Design the lower bearing housing for the upright output shaft of an outdoor door operator. It closes a 41 mm bore in the underside of a cast aluminium body and is held by four M5 x 16 screws with 1 mm washers, on a 36 mm square. The body's front face is 23 mm from the shaft's axis, and nothing may stand out past it.

Measured up into the bore from the underside: the shaft, 25 mm in diameter, ends at 1 mm; a drawn-cup needle bearing, 32 mm outside and 20 mm long, sits from 2.5 to 22.5 mm; a thrust washer of 35 mm bears on the housing's end at 22.5 mm. The bearing pushes sideways with up to 11 kN. Grease must stay in and rain out. 2,500 a year.

No shaft comes out here, so I make the housing blind: nothing to seal but its own fit in the bore. It is forged in 6061-T6, then turned and drilled. The forging gives the square plate and the round boss with draft, and a hollow that saves turning.

The pilot is 40.96 mm across and 22.5 mm long, so it supports the needle bearing over its full length and ends as the thrust washer's face. The bearing presses on its seat with 11,000 / (32 x 20) = 17 MPa, easy for this alloy. The seat is 31.96 mm, a tight fit for a thin drawn cup. An O-ring groove near the plate seals the bore and leaves 2.9 mm of wall over the bearing.

The plate is 46 mm square, flush with the body's front. At 7.5 mm thick it leaves 7.5 mm of each screw in the thread. The inside ends 3 mm beyond the shaft.

The model, in CadQuery:

```python
"""Lower flange. z = 0 on the body's underside and z points down, so what enters the bore has negative z."""

import cadquery as cq

SIDE = 86
SHAFT_D = 25
FLANGE, FLANGE_R, FLANGE_SCREW_AT = 46, 5, 18
LOWER_PLATE = 7.5
BOSS_D = 38
BOSS_TOP = 11
FLANGE_SCREWS = [(x, y) for x in (-FLANGE_SCREW_AT, FLANGE_SCREW_AT) for y in (-FLANGE_SCREW_AT, FLANGE_SCREW_AT)]
PILOT_SEAT, PILOT_L, NEEDLE_D, NEEDLE_L = 41, 22.5, 32, 20
PILOT_OUTSIDE = [(PILOT_SEAT - 1.6, -PILOT_L), (PILOT_SEAT - 0.04, 0.8 - PILOT_L), (PILOT_SEAT - 0.04, 0)]
PILOT_GROOVE = (37.8, -5.7, -3)
LOWER_BORE_TO = 2
NEEDLE_SEAT = NEEDLE_D - 0.04  # R6, for a drawn cup in a soft housing
NEEDLE_MOUTH = [(NEEDLE_SEAT + 0.8, -PILOT_L), (NEEDLE_SEAT, 0.4 - PILOT_L)]
LOWER_INSIDE = [*NEEDLE_MOUTH, (NEEDLE_SEAT, NEEDLE_L - PILOT_L), (SHAFT_D + 2, NEEDLE_L - PILOT_L), (SHAFT_D + 2, LOWER_BORE_TO)]


def turned(profile):
    """Revolves a closed profile of (diameter, z) points about z."""
    points = [(d / 2, z) for d, z in profile]
    return cq.Workplane("XZ").polyline(points).close().revolve(360, (0, 0, 0), (0, 1, 0))


def ring(outer, inner, z0, z1):
    return turned([(inner, z0), (outer, z0), (outer, z1), (inner, z1)])


def flange_blank(plate, boss_top):
    outline = cq.Sketch().rect(FLANGE, FLANGE).vertices().fillet(FLANGE_R)
    boss = cq.Workplane("XY", origin=(0, 0, plate)).circle(BOSS_D / 2).extrude(boss_top - plate, taper=7)
    pilot = cq.Workplane("XY", origin=(0, 0, -1)).circle((PILOT_SEAT + 4) / 2).extrude(-PILOT_L)
    return (
        cq.Workplane("XY", origin=(0, 0, -1))
        .placeSketch(outline)
        .extrude(plate + 1, taper=3)
        .union(boss)
        .edges("%CIRCLE")
        .filter(lambda edge: edge.radius() > FLANGE_R + 1)
        .fillet(1.3)
        .union(pilot)
    )


def flange(plate, boss_top, inside):
    outside = turned([(0, -PILOT_L - 2), (0, -PILOT_L), *PILOT_OUTSIDE, (SIDE, 0), (SIDE, -PILOT_L - 2)])
    bore = turned([(0, inside[0][1]), *inside, (0, inside[-1][1])])
    screw_holes = cq.Workplane("XY").pushPoints(FLANGE_SCREWS).circle(5.5 / 2).extrude(10)
    return (
        flange_blank(plate, boss_top)
        .cut(outside)
        .cut(ring(PILOT_SEAT + 1, *PILOT_GROOVE))
        .cut(bore)
        .cut(screw_holes)
    )


result = flange(LOWER_PLATE, BOSS_TOP, LOWER_INSIDE)
```
